A thin steel plate in an air shower carries a 610 x 610 mm filter, pressed on through a foam gasket that is squeezed from 6 to 4 mm. The plate must stay flat, and this part stiffens it along one upright side of the filter.

Take the filter's centre on the plate's face as datum. The filter's side lies 305 mm out and needs 3 mm of play; the box wall is 499 mm out. The plate is flat for 1015 mm of height, between a bend below and a bulkhead above, and in front of it 170 mm are free. With a clogged filter the air pushes on the plate with 400 Pa, of which this part takes about 200 N, spread over its length. The air here is already filtered, so nothing may rust or shed. Yearly need: 1600.

The load is small but the span is long, so depth matters more than thickness. A plain angle does it: a 50 mm web standing off the plate and a 20 mm foot for spot welds, laser-cut from 0.91 mm stainless steel 304 and folded once.

Treated as a beam resting on its ends, it sees 200 x 1006 / 8 = 25,000 N mm. The section has a second moment of about 17,000 mm⁴, with its far edge 32 mm from the neutral axis, which gives 47 MPa and a sag of 0.8 mm. The gasket is squeezed by 2 mm, so it can follow that. The plate itself helps further.

The web stands 308 mm from the centre, which gives the filter its 3 mm, and the foot points away from the filter so that the gasket's seat stays clear. At 1006 mm long, the angle stops 4.5 mm short of bend and bulkhead, and the bend radii don't foul it.

The model, in build123d:

```python
"""Seat upright. Stiffens the plate from the bend below to the bulkhead above, beside the filter.

Drawn lying down: y runs along its length, x points away from the filter and z stands off the plate.
The origin is on the plate's face at mid-length, level with the filter's centre and 308 mm to its side.
"""

from math import acos, sin, tan
from build123d import *

SKIN = 0.91
FLANGE = 20
CRADLE_D = 50
UPRIGHT_L = 1006
Z = Vector(0, 0, 1)


def outline(*points):
    """A closed sketch through points (u, v); (u, v, r) rounds that corner."""
    spots, ends, edges = [Vector(*p[:2]) for p in points], [], []
    for k, (spot, point) in enumerate(zip(spots, points)):
        if len(point) == 2:
            ends.append((spot, spot))
            continue
        back, ahead = ((spots[i % len(spots)] - spot).normalized() for i in (k - 1, k + 1))
        half = acos(back.dot(ahead)) / 2
        reach, bulge = point[2] / tan(half), point[2] / sin(half) - point[2]
        ends.append((spot + back * reach, spot + ahead * reach))
        edges.append(Edge.make_three_point_arc(ends[-1][0], spot + (back + ahead).normalized() * bulge, ends[-1][1]))
    edges += [Edge.make_line(a[1], b[0]) for a, b in zip(ends, ends[1:] + ends[:1]) if (a[1] - b[0]).length > 1e-6]
    face = Face(Wire(edges))
    return face if face.normal_at().Z > 0 else -face


def folded(t, *points, radius=None):
    """The section of sheet t that lies to the left of the line through points; a bend's inner radius is its point's third number, radius, or t."""
    spots = [Vector(*p[:2]) for p in points]
    ways = [(b - a).normalized() for a, b in zip(spots, spots[1:])]
    near, far = [], []
    for k, (spot, point) in enumerate(zip(spots, points)):
        before, after = ways[max(k - 1, 0)], ways[min(k, len(ways) - 1)]
        other = spot + Z.cross(before + after) * (t / (1 + before.dot(after)))
        r = point[2] if len(point) > 2 else radius or t
        radii = ((), ()) if k in (0, len(ways)) else ((r + t,), (r,)) if before.cross(after).Z > 0 else ((r,), (r + t,))
        near.append((spot.X, spot.Y, *radii[0]))
        far.append((other.X, other.Y, *radii[1]))
    return outline(*near, *far[::-1])


with BuildPart() as upright:
    extrude(Plane.XZ * folded(SKIN, (0, CRADLE_D), (0, 0), (FLANGE, 0)), UPRIGHT_L / 2, both=True)

result = upright.part
```
